A rotary evaporator's head must stay at any of a row of heights over 150 mm, in steps of 10 mm or less, and stop at the top; design the fixed part that its latch engages, 3,000 a year, inside a dry column. Measured up from the column's foot and back from its front face, the latch is a flat dog 8 mm wide and 3.3 high that reaches 57 mm back from a tail 16 mm high ending at 52, travels from 100 to 250 mm up, and swings out sideways by 10 degrees about a pivot 14 mm back. The carriage's rear face is at 50 mm and its top plate rises to 414; the column offers a groove 3.4 mm wide from 66 to 72 mm back, the base a slot 4 mm deep starting 59.9 mm back, and the plate at 476 to 479 mm a slot from 59.8 to 70.2; the gas spring, less the bare head's weight, pushes up with as much as 56 N.

Notches, end tenons and top stop all lie in one outline, so the rack is laser-cut from 3 mm C45. It is hardened because the dog rubs on it at every change of height.

Twenty-one notches at 7.5 mm give the 150 mm of travel. Each is 5 mm high, 1.7 more than the dog, so the dog finds it easily. The faces are square, so a vertical load cannot push the dog out. The 2.5 mm tooth between notches, loaded at its tip, sees 56 x 5 / (3 x 2.5² / 6) = 90 MPa, low for hardened C45.

Thickness matters for release. At 10 degrees the dog's near edge is 2.8 mm off the centreline: it clears this rack by 1.3 mm but would still catch one 6 mm thick.

A nose reaches 12 mm forward at 414 mm and stops the carriage's plate. Tenons at both ends locate the rack without screws, with 0.5 mm of play in height.

CAD program (CadQuery, mm):

```python
"""Rack."""

import cadquery as cq

PLATE = 3
PLINTH_TOP = 38
COLUMN_TOP = 514
WEB_Y = 72
LIFT = (-16, 134)  # the latch enters a notch at both stops
CARRIAGE_Z = (132, 315)
LATCH_Z = 154
DOG_H = 3.3
RACK_Y, RACK_PITCH, NOTCHES, NOTCH_W, NOTCH_DEPTH, TENON_Y = 53, 7.5, 21, 5, 5, (60, 70)


def rack_blank():
    """Drawn flat: x runs back from the column's front face, y up from 38 mm below the column's foot. The nose stops the lift at the top."""
    (t0, t1), back, top, nose = TENON_Y, WEB_Y - 0.6, COLUMN_TOP - 0.5, CARRIAGE_Z[1] + PLATE + LIFT[1]
    blank = (
        cq.Workplane("XY")
        .polyline([
            (RACK_Y, PLINTH_TOP), (t0, PLINTH_TOP), (t0, PLINTH_TOP - PLATE), (t1, PLINTH_TOP - PLATE), (t1, PLINTH_TOP), (back, PLINTH_TOP),
            (back, top), (t1, top), (t1, COLUMN_TOP + PLATE), (t0, COLUMN_TOP + PLATE), (t0, top), (RACK_Y, top),
            (RACK_Y, nose + 25), (RACK_Y - 12, nose + 10), (RACK_Y - 12, nose), (RACK_Y, nose),
        ])
        .close()
        .extrude(PLATE)
    )
    first = LATCH_Z - (NOTCH_W - DOG_H) / 2 - 2 * RACK_PITCH
    notches = (
        cq.Workplane("XY")
        .pushPoints([(RACK_Y, first + i * RACK_PITCH) for i in range(NOTCHES)])
        .rect(2 * NOTCH_DEPTH, NOTCH_W)
        .extrude(PLATE)
        .edges("|Z")
        .fillet(0.6)
    )
    return blank.cut(notches)


rack = rack_blank()

result = rack
```
